To change belts on our pillar drill, the user slides the motor forward, then back to tighten. The motor's plate hangs on two parallel bars, 98 mm apart, that slide in the cast head. Design the bar; we need 10,000 a year.

Measure forward from the plate's front face, in its normal place. The head's lug has a 16 mm bore from 15 to 47 mm. At 31 mm an M8 wing screw comes in from the side to lock the bar. The plate is 4 mm thick with a 9 mm hole; behind it are 10 mm of room, for an M8 nut (6.8 mm) and lock washer (2 mm).

Travel is 14.6 mm forward and 12 mm back. With the screw slack, the bar must stop there and not pull out. At peak torque the belt's two strands pull 420 N forward, 141 mm above the bars, shared by the pair. Belt dust, little oil.

The shape is a thick pin with a threaded end, so it is headed from wire: the stud is extruded and its thread rolled, and only the flat is milled. Soft C10C forms easily and is strong enough here.

- **Body:** 15.85 mm in a 16 mm bore. The 0.15 mm of play lets the pair slide even if the plate holds them slightly out of parallel. At 57 mm long, it still has 30 mm in the lug when fully back.
- **Flat:** 2.4 mm deep, from 10 to 47 mm. The screw bears on it, so its marks stay below the sliding surface and the bar cannot turn. The flat's front end meets the screw after 12 mm, which is the rear stop.
- **Stud:** M8, 13.5 mm long, to pass plate, washer and nut and end 0.5 mm short of the room's limit. The belt tilts each bar with 210 x 0.141 = 29.6 N m. Over the shoulder's 7.9 mm radius that is 3.7 kN, or 102 MPa in the thread.

The part in OpenSCAD (millimetres):

```openscad
// Slide bar. Its shoulder, at z = 0, meets the plate's front face; forward is -z.

$fn = 96;

BAR_D = 16;
BAR_L = 57;
BAR_STUD = 13.5;
BAR_PLAY = 0.15;  // off each bar, so that the pair slides though the plate bows
BAR_FLAT = 5.5;  // the lock's stud bears on a flat, whose end keeps the bar in its lug
BAR_FLAT_ENDS = [-47, -10];
M8_BLANK = 7.2;
M8_RUN_OUT = 1.3;

// The points of an M8 that is rolled on an extruded end, from its shoulder to its tip.
function rolled_stud(shoulder, length) = [
    [M8_BLANK / 2, shoulder],
    [M8_BLANK / 2, shoulder + M8_RUN_OUT],
    [4, shoulder + M8_RUN_OUT],
    [4, shoulder + length - 0.8],
    [3.2, shoulder + length],
    [0, shoulder + length]
];

r = (BAR_D - BAR_PLAY) / 2;

difference() {
    rotate_extrude()
        polygon(concat(
            [[0, -BAR_L], [r - 1, -BAR_L], [r, 1 - BAR_L], [r, 0]],
            rolled_stud(0, BAR_STUD)
        ));

    translate([BAR_FLAT, -BAR_D, BAR_FLAT_ENDS[0]])
        cube([BAR_D - BAR_FLAT, 2 * BAR_D, BAR_FLAT_ENDS[1] - BAR_FLAT_ENDS[0]]);
}
```
